- Four of these stand in a water bath. Each clamps a fixed shelf at its foot and carries a removable tube rack on its head.
- Datum: the shelf's top face, on the post's axis.
- Below: an M4 stud comes up through a 4.5 mm hole in the shelf and stands 6.8 mm above it.
- Above: the rack's lower plate, 1.2 mm thick, lies 106.6 mm above the shelf. It has a 6 mm hole over each post.
- The rack is dropped in by hand, without looking. The tank's walls bring it within 1 mm of its place. It must lift off freely.
- Load: the rack, and a hand pressing down with 50 N.
- Room: 9 mm round the axis, but 8 mm at the head, where the rack's nuts and spacers stand beside it.
- Water at up to 95 °C with traces of solvent. The post is tightened from above, deep in the tank.
- 800 a year.

The rack must find its place blind, so the head is a tapered pin. Its tip is 2.5 mm across and enters a 6 mm hole even when the rack is 1.75 mm off; the walls allow only 1 mm. The taper then leads to a 5 mm base, which leaves 0.5 mm of play a side, so the plate lifts off without jamming.

The body is hexagon bar, 8 mm across flats, in stainless 304. The hexagon lets a socket tighten the post from above. It also forms the shoulder: 8 mm leaves a rim round the 6 mm hole, whereas a 6 mm bar would give the plate almost nothing to rest on. Under 50 N that rim sees about 2 MPa.

The bar is sawn and turned at both ends. The foot is tapped M4 to 10 mm, deeper than the 6.8 mm stud, so the post clamps the shelf before the thread runs out.

The part in FreeCAD (millimetres):

```python
"""Rack post. Screws on the stud and clamps the shelf; the rack's lower plate lies on its shoulder."""

import math

import FreeCAD as App
import Part
from FreeCAD import Vector

TANK_FLOOR = 45
RACK_TOP, SHELF_T = 221, 1.2  # 23 of each vessel stand out for the fingers
LEG_L = 25
POST_FLATS = 8
PIN_D = 5
PIN_L = 8
PIN_TIP = 2.5
SPACER_L = 40
STUD_FLANGE = 0.8


def blind(d, depth, thread=None, thread_depth=0):
    """The room that a drill, and then a tap, leaves."""
    hole = Part.makeCylinder(d / 2, depth)
    hole = hole.fuse(Part.makeCone(d / 2, 0, 0.3 * d, Vector(0, 0, depth)))
    if thread:
        hole = hole.fuse(Part.makeCylinder(thread / 2, thread_depth))
    return hole.removeSplitter()


SHELF_Z = TANK_FLOOR + STUD_FLANGE + LEG_L
HEAD_Z, GUIDE_Z = SHELF_Z + SHELF_T, RACK_TOP - 2 * SHELF_T - SPACER_L
POST_L = GUIDE_Z - HEAD_Z
POST_TAP = (3.3, 13, 4, 10)


def hexagon(flats, low, high):
    radius = flats / 2 / math.cos(math.radians(30))
    corners = [
        Vector(radius * math.cos(math.radians(60 * i)), radius * math.sin(math.radians(60 * i)), low)
        for i in range(6)
    ]
    face = Part.Face(Part.makePolygon(corners + corners[:1]))
    return face.extrude(Vector(0, 0, high - low))


pin = Part.makeCylinder(PIN_D / 2, PIN_L / 2, Vector(0, 0, POST_L))
tip = Part.makeCone(PIN_D / 2, PIN_TIP / 2, PIN_L / 2, Vector(0, 0, POST_L + PIN_L / 2))

post = hexagon(POST_FLATS, 0, POST_L)
post = post.fuse(pin.fuse(tip)).removeSplitter()
post = post.cut(blind(*POST_TAP)).removeSplitter()

result = post
Part.show(result)
```
